This part carries the foot of an upright traction motor on a slewing ring and closes the gearbox below it. From the ring's upper face: the motor tube (129.9 mm bore, 150 outside, four M5 threads on 140 mm) stands at +16 mm; eight M8 screws on a 166 mm circle clamp downward through part and ring, whose bore is 140 mm; a sensor ring of 184 mm bore sits round the rim from +8 mm; the gearbox cover's 80 mm bore lies from -91 to -66 mm, and the steering gear's, also 80 mm, from there to -30 mm; a 52 x 15 mm ball bearing, which must float on a 2.4 mm wave washer, lies from -74 to -59 mm; and a 20 x 35 x 7 mm shaft seal from -85 to -78 mm. The bearing carries 1.1 kN, oil stands below, and 60 are needed a year.

The shape is a flange with a long neck: the flange lies on the slewing ring, and the neck reaches down to the bearing and the oil. Every locating face is round, so it is turned from aluminium, with bearing seat, seal seat and tube spigot in one chucking. That keeps the rotor central in its stator.

The flange is 184 mm across and 16 mm thick, with a 4 mm spigot for the tube. The neck is 79.95 mm and carries an O-ring groove where it passes the gearbox cover.

The bearing seat is 52.02 mm, slightly loose, so the outer ring can follow the wave washer. Its load of 1.1 kN over 52 x 15 mm is 1.4 MPa, which aluminium takes. Above it the bore opens to 56 mm for assembly.

The four M5 heads sit in counterbores 6 mm deep, because the slewing ring lies against that face.

CAD program (CadQuery, mm):

```python
"""Lower shield, the way up that it is fitted; z = 0 is the floor, and the slewing ring's upper face is at z = 379."""

import cadquery as cq

SHRINK_FIT = 0.08  # the motor's stator and rotor are fitted with heat
SLIP = 0.05  # a running or slip-fit shaft is this much under its hole
CLEARANCE = {3: 3.4, 4: 4.5, 5: 5.5, 6: 6.6, 8: 9, 10: 11, 12: 13.5, 16: 17.5}
BEARING = {"6204": (20, 47, 14), "6205": (25, 52, 15)}  # bore, outside, width
PAN_Z = (235, 288)
COVER_T, MOTOR_NECK = 25, 80
STEER_W = 25
STEER_HUB = 3
STEER_GEAR_Z = PAN_Z[1] + COVER_T
RING_Z = STEER_GEAR_Z + STEER_W + 2 * STEER_HUB
RING_H = 35
RING_PCD = (166, 226)
SHIELD_Z, SHIELD_T, SHIELD_D = RING_Z + RING_H, 16, 184
STATOR_D = 130
MOTOR_PCD = 140
MOTOR_Z = (SHIELD_Z + SHIELD_T, 545)
MOTOR_SEAL_Z, MOTOR_RING_Z, MOTOR_BEARING_Z = 294, 300, (305, 543)
WAVE_WASHER = (43.5, 51.6, 0.6, 2.4)  # bore, outside, sheet, fitted height: the lower bearing floats on it, the upper one holds the rotor


def broken(profile):
    """A turned profile (diameter, z) or (diameter, z, chamfer) as corners (radius, z)."""
    at, out = [cq.Vector(p[0] / 2, p[1]) for p in profile], []
    for p, a, b, c in zip(profile, at[-1:] + at, at, at[1:] + at[:1]):
        out += [b + (q - b).normalized() * p[2] for q in (a, c)] if len(p) > 2 else [b]
    return [(p.x, p.y) for p in out]


SHIELD_SPIGOT, MOTOR_SEAT = 4, BEARING["6205"]
FLOATING_BORE = MOTOR_SEAT[1] + 0.02
TUBE_BORE = STATOR_D - SHRINK_FIT
WAVE_Z = MOTOR_BEARING_Z[0] - WAVE_WASHER[3]
LOWER_SHIELD = [(35, MOTOR_SEAL_Z - 2, 1), (MOTOR_NECK - SLIP, MOTOR_SEAL_Z - 2, 1), (MOTOR_NECK - SLIP, MOTOR_RING_Z), (MOTOR_NECK - 4.8, MOTOR_RING_Z), (MOTOR_NECK - 4.8, MOTOR_RING_Z + 4), (MOTOR_NECK - SLIP, MOTOR_RING_Z + 4),
                (MOTOR_NECK - SLIP, SHIELD_Z), (SHIELD_D, SHIELD_Z, 0.5), (SHIELD_D, MOTOR_Z[0], 1), (TUBE_BORE - SLIP, MOTOR_Z[0]), (TUBE_BORE - SLIP, MOTOR_Z[0] + SHIELD_SPIGOT, 1),
                (56, MOTOR_Z[0] + SHIELD_SPIGOT, 1), (56, MOTOR_BEARING_Z[0] + 20), (FLOATING_BORE, MOTOR_BEARING_Z[0] + 17), (FLOATING_BORE, WAVE_Z), (35, WAVE_Z)]
SHIELD_SINK = (10, 6)

result = (
    cq.Workplane("XZ")
    .polyline(broken(LOWER_SHIELD))
    .close()
    .revolve(360, (0, 0), (0, 1))
    .copyWorkplane(cq.Workplane("YX", origin=(0, 0, SHIELD_Z)))
    .polarArray(RING_PCD[0] / 2, 22.5, 360, 8)
    .hole(CLEARANCE[8], SHIELD_T)
    .copyWorkplane(cq.Workplane("YX", origin=(0, 0, SHIELD_Z)))
    .polarArray(MOTOR_PCD / 2, 45, 360, 4)
    .cboreHole(CLEARANCE[5], *SHIELD_SINK, SHIELD_T)
)
```
